This hub joins a robot's turning table to its bearing and drive gear, under a 300 kg load that tilts it with about 360 N m in a stop; the drive's brake slips at 120 N m. From the top of the bearing's outer ring (205 mm diameter, twelve M8 threads on a 190 mm circle), a ring gear of 205.04 mm bore stands 2.6 mm up, with eight M6 threads on 219 mm. The table lies 34.6 mm up, fixed by eight M8 screws on 215 mm and two 6 mm dowels 160 mm apart. The bearing's inner ring, 168 mm across and flush with the outer one, does not turn with the table. Below, a turning 100 mm screw reaches up to 19.1 mm at the lowest position. A guard tube, 76 mm outside and 72 inside, hangs from the hub round a camera's view. The pinion's teeth pass 118 mm from the axis, up to 3.6 mm high. 300 a year.

Three bolt circles and a central opening suggest one turned disc, drilled afterwards on the mill. Aluminium 6061-T6 keeps it light; the tilting moment puts only 4 × 360 / (12 × 0.19) = 630 N on the worst bearing screw.

A spigot just under 205 mm centres the ring gear, and eight M6 screws pull the gear's top face up against the shoulder above it; the hub itself stands on the bearing's outer ring. The rim is 236 mm across, which would touch the passing pinion, so its lowest 3 mm are cut back by 2 mm.

Underneath, a hollow of 172 mm clears the bearing's inner ring by 2 mm all round and leaves a roof at 20.6 mm, 1.5 mm above the screw at its closest. The roof is 14 mm thick, enough for blind dowel holes 10 mm deep. A 4 mm deep seat takes the bonded guard tube, and the mouth above widens from 72 to 100 mm for the camera.

The bearing screws are turned by 7.5° from the others, which leaves over 6 mm of metal between neighbouring holes. All heads are sunk, so the table lies flat.

CAD program (CadQuery, mm):

```python
"""Table hub."""

import math
import cadquery as cq

TABLE_Z = 270
TABLE_BOLTS = 215
TABLE_BOLT_N = 8
TABLE_DOWELS = [(0, -80), (0, 80)]
TABLE_DOWEL_D = 6
BLIND = {"bearer bolt": 16, "bearer dowel": 12, "base dowel": 9, "end screw": 28, "guide block": 20, "clip": 10, "ring gear": 14, "hub bolt": 21, "hub dowel": 10}  # depths of holes
THROAT, SLEEVE_D, SLEEVE_Z = 72, 76, (195, 260)  # the upper camera looks through
TABLE_BEARING = dict(bore=130, od=205, width=25.4, race=168, inner=145, outer=190, holes=12, thread=8)
LIFT_PLATE_Z = 198
LIFT_PLATE_T = 12
LIFT_PLATE_TOP = LIFT_PLATE_Z + LIFT_PLATE_T
HUB_Z, HUB_D, HUB_HOLLOW, HUB_MOUTH, HUB_THROAT_Z = LIFT_PLATE_TOP + TABLE_BEARING["width"], 236, 172, 100, 256
HUB_RELIEF = (2, 3)  # the pinion's teeth run clear of the rim
HUB_BOLT_ANGLE, HUB_SINK, RING_BOLT_ANGLE, RING_SINK = 7.5, 14, 30, 12
RING_Z = 218
RING_H = 20
RING_BOLTS = 219
RING_BOLT_N = 8
CLEAR = {3: 3.4, 4: 4.5, 5: 5.5, 6: 6.6, 8: 9, 12: 13.5}  # clearance holes
COUNTERBORE = {6: 11, 8: 15}


def ring(circle, count, start=0, centre=(0, 0)):
    """Points evenly spaced on a bolt circle."""
    angles = [math.radians(start + 360 * k / count) for k in range(count)]
    return [(centre[0] + circle / 2 * math.cos(a), centre[1] + circle / 2 * math.sin(a)) for a in angles]


HUB_HOLES = ring(TABLE_BEARING["outer"], TABLE_BEARING["holes"], HUB_BOLT_ANGLE)
RING_HOLES = ring(RING_BOLTS, RING_BOLT_N, RING_BOLT_ANGLE)
HUB_H, HUB_SHOULDER, HUB_SPIGOT = TABLE_Z - HUB_Z, RING_Z + RING_H - HUB_Z, TABLE_BEARING["od"] / 2 - 0.02
HUB_OUTSIDE = [(HUB_SPIGOT - 0.6, 0), (HUB_SPIGOT, 0.6), (HUB_SPIGOT, HUB_SHOULDER), (HUB_D / 2 - HUB_RELIEF[0], HUB_SHOULDER),
               (HUB_D / 2 - HUB_RELIEF[0], HUB_SHOULDER + HUB_RELIEF[1]), (HUB_D / 2, HUB_SHOULDER + sum(HUB_RELIEF)), (HUB_D / 2, HUB_H)]
SLEEVE_SEAT, SLEEVE_STOP, HUB_ROOF = SLEEVE_D / 2 + 0.1, SLEEVE_Z[1] - HUB_Z, HUB_THROAT_Z - HUB_Z
HUB_INSIDE = [(HUB_MOUTH / 2, HUB_H), (THROAT / 2, SLEEVE_STOP + 1), (THROAT / 2, SLEEVE_STOP), (SLEEVE_SEAT, SLEEVE_STOP), (SLEEVE_SEAT, HUB_ROOF + 0.5),
              (SLEEVE_SEAT + 0.5, HUB_ROOF), (HUB_HOLLOW / 2, HUB_ROOF), (HUB_HOLLOW / 2, 0)]

hub = cq.Workplane("XZ").polyline(HUB_OUTSIDE + HUB_INSIDE).close().revolve(360, (0, 0), (0, 1))
hub = (
    hub.faces(">Z").workplane(origin=(0, 0, HUB_H))
    .pushPoints(HUB_HOLES).cboreHole(CLEAR[8], COUNTERBORE[8], HUB_SINK)
    .faces(">Z").workplane(origin=(0, 0, HUB_H))
    .pushPoints(RING_HOLES).cboreHole(CLEAR[6], COUNTERBORE[6], RING_SINK)
    .faces(">Z").workplane(origin=(0, 0, HUB_H))
    .pushPoints(ring(TABLE_BOLTS, TABLE_BOLT_N)).hole(8, BLIND["hub bolt"])
    .faces(">Z").workplane(origin=(0, 0, HUB_H))
    .pushPoints(TABLE_DOWELS).hole(TABLE_DOWEL_D, BLIND["hub dowel"])
)

result = hub
```
